In a wearable chair, this piece passes crosswise through the heel of a sandal and ties the sole to two upright heel plates, whose inner faces are 102 mm apart. Each plate has three 5.5 mm holes in a row at 18 mm pitch, the middle one 27 mm behind the ankle axis and 17.5 mm above the floor, with the row rising 13° toward the back; the rubber heel, about 80 mm long, 75 mm wide and 35 mm high, will be slotted to suit and bonded. At worst the plates press down with 392 N, shared between the two ends, in dry indoor use, and ten pieces a year are needed.

The piece must span 102 mm exactly, take three screws at each end and give the rubber a broad bonding face. A flat bar does all three. I saw it from 50 x 10 mm 6061-T6, so only its length and holes need work.

Each end has three M5 holes, 14 mm deep, on the centreline. The 50 mm width leaves 7 mm from the outer hole centres to the edges.

Two 25 mm holes through the flat, 16 mm either side of the middle, lighten it. They leave 7 mm between them and 8.5 mm to the bottoms of the tapped holes. Each weakest section is 25 mm wide. If the rubber bore only at the middle, the stress there would be 196 N × 35 mm / 417 mm³ = 16 MPa, so the lost metal costs nothing that matters.

The model, in FreeCAD:

```python
"""Heel bar. The origin is the bar's middle, not the ankle axis or the floor; x runs backward along the rows of screws, y up through the flat, z across the heel. The 13° tilt is left out."""

import FreeCAD as App
import Part
from FreeCAD import Vector

OUTER, INNER = 1, -1
SIDES = (OUTER, INNER)
HEEL_X = 51  # from the bar's middle to the inner face of each heel plate
HEEL_BAR = (50, 10)
HEEL_SCREWS, HEEL_TAP = (-18, 0, 18), 14
HEEL_BAR_HOLES, HEEL_BAR_HOLE_D = (-16, 16), 25  # they lighten it
HEEL_BAR_TOP = [Vector(0, HEEL_BAR[1] / 2, x) for x in HEEL_BAR_HOLES]

bar = Part.makeBox(*HEEL_BAR, 2 * HEEL_X, Vector(-HEEL_BAR[0] / 2, -HEEL_BAR[1] / 2, -HEEL_X))
holes = [
    Part.makeCylinder(5 / 2, HEEL_TAP, Vector(u, 0, side * HEEL_X), Vector(0, 0, -side))
    for u in HEEL_SCREWS
    for side in SIDES
]
holes += [Part.makeCylinder(HEEL_BAR_HOLE_D / 2, HEEL_BAR[1], point, Vector(0, -1, 0)) for point in HEEL_BAR_TOP]

result = bar.cut(holes)
Part.show(result)
```
